Wheel centre for a small robot with a very short axle. Datum: the gearbox's front face on the shaft axis, outward positive, mm.

1. The shaft is 3 in diameter and ends at +11. From +1.5 it has a flat, 2.5 across. A bush, 5 in diameter, stands 0.8 out of the gearbox.
2. The gearbox, 15.5 across, runs back inward to -11. The motor holder ends at -9.
3. The class frame leaves room up to +17.
4. It carries a soft silicone tyre, 20 wide, bore 22, outside 30, put on by hand and held without glue.
5. Torque is 0.07 N m both ways, with hard reversals. The tyre's load should lie close to the gearbox's bush.
6. The hub must come off with a hand key.
7. Two a robot, 240 a year.

A 20 mm tyre fits only if the hub swallows part of the gearbox. The hub is 23 mm wide and starts at -7.5. A cavity 19 mm across and 9 mm deep takes the gearbox and stays 0.7 mm clear of the bush. This puts the tyre's middle at +4, close to the bearing.

The tyre seat is 23 mm, 1 mm over the tyre's bore, between two 26 mm flanges each 1.5 mm thick. That leaves a 2 mm wall around the cavity.

Aluminium 6061 turns quickly and keeps the wheel light. Bore and seat are cut in one chucking so that they run true; the dished outer face follows in a second.

An M3 set screw at +7 bears on the shaft's flat. The nine face holes stand in three groups, which keeps 1 mm of metal between them and the screw's thread.

The part in CadQuery (millimetres):

```python
"""Hub. The origin is the middle of the inner face; z points outward."""

import math

import cadquery as cq

M3 = 3
SHAFT_D = 3
HUB_W = 23
FLANGE_D, FLANGE_T, HUB_CHAMFER, HUB_RIM_R = 26, 1.5, 0.5, 1
TYRE_SEAT_D = 23
DISH_D, DISH_FLOOR_D, DISH_DEPTH = 20, 7, 3
HUB_ROOM_D, HUB_ROOM_DEPTH = 19, 9  # takes the gearbox
HUB_HOLE_D, HUB_HOLE_R = 2.5, 7
HUB_HOLE_ANGLES = [group + step for group in (60, 180, 300) for step in (-27, 0, 27)]
SET_SCREW_Z = 14.5

rim, seat, c = FLANGE_D / 2, TYRE_SEAT_D / 2, HUB_CHAMFER
outside = [(rim - c, 0), (rim, c), (rim, FLANGE_T), (seat, FLANGE_T), (seat, HUB_W - FLANGE_T), (rim, HUB_W - FLANGE_T), (rim, HUB_W)]
dish = [(DISH_D / 2, HUB_W), (DISH_FLOOR_D / 2, HUB_W - DISH_DEPTH), (SHAFT_D / 2, HUB_W - DISH_DEPTH)]
room = [(SHAFT_D / 2, HUB_ROOM_DEPTH + c), (SHAFT_D / 2 + c, HUB_ROOM_DEPTH), (HUB_ROOM_D / 2, HUB_ROOM_DEPTH), (HUB_ROOM_D / 2, c), (HUB_ROOM_D / 2 + c, 0)]
hub = (
    cq.Workplane("XZ")
    .polyline(outside + dish + room)
    .close()
    .revolve(360, (0, 0), (0, 1))
    .faces(">Z")
    .edges(cq.selectors.RadiusNthSelector(-1))
    .fillet(HUB_RIM_R)
)

hole_points = [
    (HUB_HOLE_R * math.cos(math.radians(angle)), HUB_HOLE_R * math.sin(math.radians(angle)))
    for angle in HUB_HOLE_ANGLES
]
holes = cq.Workplane("XY").pushPoints(hole_points).circle(HUB_HOLE_D / 2).extrude(HUB_W)
set_screw = (
    cq.Workplane(cq.Plane(origin=(0, 0, SET_SCREW_Z), xDir=(0, 0, -1), normal=(1, 0, 0)))
    .circle(M3 / 2)
    .extrude(rim)
)

result = hub.cut(holes).cut(set_screw)
```
